A mower's cutting unit hangs on two swinging links, so that it can rise and fall. Design the pivot pin. The same pin must serve at both ends of each link.

Distances are from the middle plane, alike on both sides:

- Link eyes: from 26.5 to 33.4 mm, bore 6.2 mm, plastic.
- At one end of the link, a steel bracket: legs 2 mm thick with outer faces at 26.2 mm, hole 6.1 mm.
- At the other end, plastic cheeks from about 22 to 26 mm, hole 6.1 mm.
- Load: when a blade strikes a root with 100 N, the lower link passes on about 290 N, half on each side.
- The link swings through 27°, only when the height changes or the unit floats over a bump.
- Wet grass and hose water.
- It must come out for service with simple tools.
- 120,000 a year.

At 120,000 a year, heading from wire wastes far less steel than turning, so the pin is cold headed in C10C, its groove is rolled, and it is zinc plated for the wet.

The diameter is 6 mm, for an easy fit in all three bores. The worst place is beside the plastic cheek, where the middle of the link eye stands 6 mm outside the middle of the cheek. There 145 N × 6 mm = 870 N mm, over a section modulus of 21 mm³, gives 41 MPa. The steel carries that easily.

A head 9 mm across and 2 mm high stops one end. At the other, a groove 5 mm in diameter and 0.75 mm wide takes a standard push-on clip that comes off with a screwdriver. Head and groove are 67.2 mm apart. The eyes span 66.8 mm, so 0.4 mm of play keeps the links free. A small chamfer leads the pin in.

The model, in FreeCAD:

```python
"""Link pin. z = 0 is the underside of the head, 33.6 mm from the brief's middle plane; the shank runs towards -z."""

import FreeCAD as App
import Part
from FreeCAD import Vector

LINK_Y = 26.4


def rect(x0, x1, y0, y1):
    return [(x0, y0), (x1, y0), (x1, y1), (x0, y1)]


def turned(profile):
    """A solid of revolution from corners (radius, height)."""
    points = [Vector(r, 0, z) for r, z in profile]
    face = Part.Face(Part.makePolygon(points + points[:1]))
    return face.revolve(Vector(0, 0, 0), Vector(0, 0, 1), 360)


PIN_GRIP = 2 * (LINK_Y + 7) + 0.4
LINK_PIN = [(0, -PIN_GRIP - 3), (2.6, -PIN_GRIP - 3), (3, -PIN_GRIP - 2.6), (3, 0), (4.5, 0), (4.5, 1.6), (4.1, 2), (0, 2)]

headed = turned(LINK_PIN)
headed = headed.cut(turned(rect(2.5, 4, -PIN_GRIP - 0.75, -PIN_GRIP)))  # for a DIN 6799 clip

result = headed
Part.show(result)
```
